- Closes the hole in a paint pail's lid round two tubes, and holds the tubes upright in the paint. It keeps dirt out; there is no pressure.
- Lid: plastic, 3 mm thick, with a 64 mm round hole.
- Tubes: 28 mm on the hole's axis, and 8 mm at 14 and 16 mm from it in x and y.
- A stiff hose tugs at the larger tube as the machine moves.
- The tubes are pushed through by hand and pulled out for cleaning; the piece itself should stay in the lid.
- Paint, thinners, water.
- 2,000 a year.

Something that grips two tubes, snaps into a hole and gives when the hose tugs should be rubber. NBR is chosen, pressed in one piece. It stands water and white spirit, but swells and softens in thinners with acetone, toluene or xylene, and no common rubber stands all of these. Up in the lid it meets only splashes and vapour, so NBR stays, but the manual must say: wipe such thinners off, never soak the piece in them, and replace it once it has swollen or gone soft.

The tube holes are undersize, 25.4 mm for the 28 and 6.5 for the 8, so the rubber holds them by its own stretch. They pass through a 10 mm thick top, long enough to keep the tubes upright, and 5 mm of rubber remains between them.

A plug 64.4 mm across fills the lid's hole, and a flange 88 mm across rests on top. Under the lid, four short barbs stand out 1.7 mm past the hole's edge. They slope on the lower side, so the plug pushes in easily, and are square on top, so it stays when a tube is pulled. Four short barbs fold more easily than a full ring. Below the top the plug is a hollow skirt 4 to 5 mm thick, which lets it squeeze through.

The part in CadQuery (millimetres):

```python
"""Lid gasket."""

import cadquery as cq

WALL = 3
LID_HOLE = 64
SUCTION_D = 28
DRAIN_AT = (14, 16)
DRAIN_TUBE = (8, 1)


def gasket_shell():
    r = LID_HOLE / 2
    gasket = (
        cq.Workplane("XZ")
        .polyline([(0, 12), (26, 12), (r + 12, 4), (r + 12, 0), (r + 0.2, 0), (r + 0.2, -12), (r - 4, -12), (r - 5, 2), (0, 2)])
        .close()
        .revolve(360, (0, 0, 0), (0, 1, 0))
    )
    gasket = gasket.edges(">Z").fillet(6)
    # outer rim (z = 4) and inner corner (z = 2)
    gasket = gasket.edges(cq.selectors.BoxSelector((-1, -1, 1), (1, 1, 5))).fillet(2)

    barb = (
        cq.Workplane("XZ")
        .polyline([(r - 1, -WALL), (r + 1.7, -WALL), (r - 1, -11)])
        .close()
        .revolve(20, (0, 0, 0), (0, 1, 0))
    )
    for k in range(4):  # barbs that snap under the lid
        gasket = gasket.union(barb.rotate((0, 0, 0), (0, 0, 1), 90 * k))
    return gasket


bores = (
    cq.Workplane("XY", origin=(0, 0, -12))
    .circle((SUCTION_D - 2.6) / 2)
    .moveTo(*DRAIN_AT)
    .circle((DRAIN_TUBE[0] - 1.5) / 2)
    .extrude(30)
)

result = gasket_shell().cut(bores)
```
